Each wheel of a sewer crawler sits on a shaft that comes out of a greased gear leg into water and grit. Distances run outward from the inner face of the inner bearing, 15 × 28 × 7 mm: a 10 mm wide gear with a 15 mm bore and a 5 mm keyway starts at 7.5, the outer bearing, 20 × 42 × 12, at 18.5, and a twin-lip seal for a 20 mm shaft lies from 31 to 38. The wheel's hub has a 15 mm bore with a 5 mm keyway, reaches from 40.5 to 93.5 and is held by one M8 screw with a washer. The wheel's middle is at 88.5. At worst one wheel takes the crawler's whole 324 N and 12.5 N·m. With four to a crawler, 800 are made a year.

Grit under a seal lip cuts a soft shaft, and water rusts a plain one. So the shaft is turned from 420; the seal's track is hardened and the bearing journals are ground. Beyond the seal a cone falls from 20 to 18 mm and leads the lips on.

A 25 mm collar, 1 mm thick, parts the gear from the outer bearing and gives both a shoulder.

The hub seat is the weakest place. Where its keyseat begins, 44.5 mm inside the wheel's middle, 324 N bend it with 14.4 N·m. With the keyseat cut, about 260 mm³ remain: 56 MPa. The 12.5 N·m pass there too and add 21 MPa of shear, which makes an equivalent stress of 67 MPa.

The gear leaves room for a 10 mm key only, whose straight part is 5 mm. At 12.5 N·m its flank would see 167 MPa, so the gear's seat is ground 0.01 mm over size and the press fit shares the torque. The shaft ends 3 mm inside the hub, so the M8 screw clamps the hub and not the shaft.

The model, in CadQuery:

```python
"""Wheel shaft."""

import math
import cadquery as cq

PITCH = {2: 0.4, 2.5: 0.45, 3: 0.5, 4: 0.7, 5: 0.8, 6: 1, 8: 1.25, 10: 1}  # ISO metric coarse; M10 is fine
TAP_DRILL = {2: 1.6, 2.5: 2.05, 3: 2.5, 4: 3.3, 5: 4.2, 6: 5, 8: 6.8, 10: 9}
DRILL_POINT = 140
KEYWAY = {2: (1.2, 1), 3: (1.8, 1.4), 4: (2.5, 1.8), 5: (3, 2.3)}  # DIN 6885: depth in the shaft, in the hub
BEARINGS = {6000: (10, 26, 8), 6004: (20, 42, 12), 6800: (10, 19, 5), 6902: (15, 28, 7), 6904: (20, 37, 9)}
SEAL_CONES = {20: (18, 2.2), 25: (22.6, 2.6)}  # DIN 3760 lead-in of a shaft: its small end and its length
SLIP = 0.02  # off a shaft that slides into its hub
TIGHT = 0.01  # on a ground journal, m5
SPACER_X = 140
HUB_BORE, HUB_KEY, HUB_KEY_L, HUB_KEY_X, HUB_SCREW_REACH, SHAFT_END_X = 15, 5, 25, 156, 13, 190
CASE_X = 97
CASE_T = 21
COVER_X = CASE_X + CASE_T
LEG_GEAR_W = 10
CASE_FLOOR = 9
LEG_GEAR_X = CASE_X + CASE_FLOOR + 1
WHEEL_SEAT = 15
WHEEL_KEY = 5
WHEEL_COLLAR = 25
WHEEL_STUB_X = 99.5


def turned(points, z=0):
    """A solid turned about the z axis from (radius, z) corners."""
    return cq.Workplane("XZ", origin=(0, 0, z)).polyline(points).close().revolve(360, (0, 0, 0), (0, 1, 0))


def drill_tip(d):
    return d / 2 / math.tan(math.radians(DRILL_POINT / 2))


def tapped(z, m, reach):
    """A thread for a screw that enters by reach; its core hole is blind."""
    depth, core = reach + 2 * PITCH[m], TAP_DRILL[m]
    end = depth + 2 * PITCH[m]
    return turned(
        [(0, 0), (m / 2, 0), (m / 2, -depth), (core / 2, -depth), (core / 2, -end), (0, -end - drill_tip(core))], z
    )


def keyseat(d, z, width, length):
    """A DIN 6885 keyseat, sunk from the surface of a shaft of diameter d, with its length along the shaft."""
    plane = cq.Plane(origin=(d / 2, 0, z), xDir=(0, 0, 1), normal=(1, 0, 0))
    return cq.Workplane(plane).slot2D(length, width).extrude(-KEYWAY[width][0])


def make_wheel_shaft():
    """z runs outward from the crawler's middle; the inner bearing's inner face lies at z = 99.5. Its seal's track is hardened; a cone leads the lips onto it."""
    (cone, cone_l), collar_x = SEAL_CONES[BEARINGS[6004][0]], LEG_GEAR_X + LEG_GEAR_W
    stub, journal, hub = (WHEEL_SEAT + TIGHT) / 2, (BEARINGS[6004][0] + TIGHT) / 2, (HUB_BORE - SLIP) / 2
    inner = [
        (0, WHEEL_STUB_X),
        (stub - 0.5, WHEEL_STUB_X),
        (stub, WHEEL_STUB_X + 0.5),
        (stub, collar_x),
        (WHEEL_COLLAR / 2, collar_x),
        (WHEEL_COLLAR / 2, COVER_X),
    ]
    track = [(journal, COVER_X), (journal, SPACER_X - cone_l), (cone / 2, SPACER_X)]
    outer = [(hub, SPACER_X), (hub, SHAFT_END_X - 0.8), (hub - 0.8, SHAFT_END_X), (0, SHAFT_END_X)]
    return (
        turned(inner + track + outer)
        .cut(keyseat(WHEEL_SEAT, LEG_GEAR_X + LEG_GEAR_W / 2, WHEEL_KEY, LEG_GEAR_W))
        .cut(keyseat(HUB_BORE, HUB_KEY_X, HUB_KEY, HUB_KEY_L))
        .cut(tapped(SHAFT_END_X, 8, HUB_SCREW_REACH))
    )


result = make_wheel_shaft()
```
